This wall closes one side of a valve house on a forestry head. The hoses from the excavator enter through it, and its lower part is a side of the chain-oil tank. Origin: lower corner at the saw end; first number along the wall, second up, in mm.

- Welded between two cross walls at 0 and 213 and on to the floor at 0. The house is open at 240; a hood covers it.
- Hose bundle: 105 mm across, centre (150, 205). Its hoses have fittings on when they are fitted.
- Hose clamp: 4 mm foot outside, two M8 × 12 bolts at (108, 136) and (192, 136).
- The tank's top is welded on from 117 to 123. Filler M27x2 at (28, 100), sight glass M27x2 at (138, 37).
- Knocks from branches. 150 a year.

Hoses with their fittings on can't be threaded through a snug hole. So the opening is a notch from the top edge, 105 mm wide, and the bundle is laid in from above. Its lower corners are rounded to 45 mm, close to the bundle's shape. It ends at 152 mm, which leaves 29 mm of wall above the tank's top.

The wall is flat S355, laser-cut, then tapped. Its thickness of 8 mm follows from the clamp: 12 mm bolts less a 4 mm foot leave 8 mm of thread, and nothing sticks out among the hoses inside. It also gives four turns to the M27x2 threads, so filler and sight glass need no welded bosses.

At the far end the notch leaves a strip of only 10.5 mm. It is welded along the cross wall, which stiffens it.

The model, in FreeCAD:

```python
"""Left wall.

Drawn in the head's coordinates, y along the wall and z up: its lower corner at the saw end is at (-538, -462).
"""

import FreeCAD as App
import Part
from FreeCAD import Vector

SIDES = 1, -1
JOINT_Y = -315
REAR_WALL_Y, REAR_WALL_T, FRONT_WALL_T, WALL_T = -550, 12, 10, 8
HOUSE_Y = (REAR_WALL_Y + REAR_WALL_T, JOINT_Y - FRONT_WALL_T)
HOUSE_TOP = -222
FLOOR_TOP = -462
FILLER = (-510, -362)
SIGHT_GLASS = (-400, -425)
INLET = 27
BUNDLE_Y = -388
BUNDLE_D = 105
CLAMP_BOLTS = [(BUNDLE_Y + s * 42, -326) for s in SIDES]
BUNDLE = [(-306, -257), (-404, -257), (-511, -252), (-613, -198), (-670, -73), (-655, 78), (-551, 257), (-424, 432), (-297, 604)]  # (x, z)


def holes(points, d):
    """Cutters for round holes right through the plate."""
    return [Part.makeCylinder(d / 2, WALL_T + 2, Vector(x, y, -1)) for x, y in points]


y0, y1 = HOUSE_Y
half = BUNDLE_D / 2
wall = Part.makeBox(y1 - y0, HOUSE_TOP - FLOOR_TOP, WALL_T, Vector(y0, FLOOR_TOP, 0))

# Notch for the bundle, open at the top, with its two lower corners rounded
bottom = BUNDLE[0][1] - half
notch = Part.makeBox(BUNDLE_D, HOUSE_TOP - bottom + 10, WALL_T + 2, Vector(BUNDLE_Y - half, bottom, -1))
corners = [e for e in notch.Edges
           if abs(e.CenterOfMass.y - bottom) < 1e-6 and abs(e.CenterOfMass.z - WALL_T / 2) < 1e-6]
notch = notch.makeFillet(45, corners)

wall = wall.cut(notch)
for hole in holes([FILLER, SIGHT_GLASS], INLET) + holes(CLAMP_BOLTS, 8):
    wall = wall.cut(hole)

result = wall
Part.show(result)
```
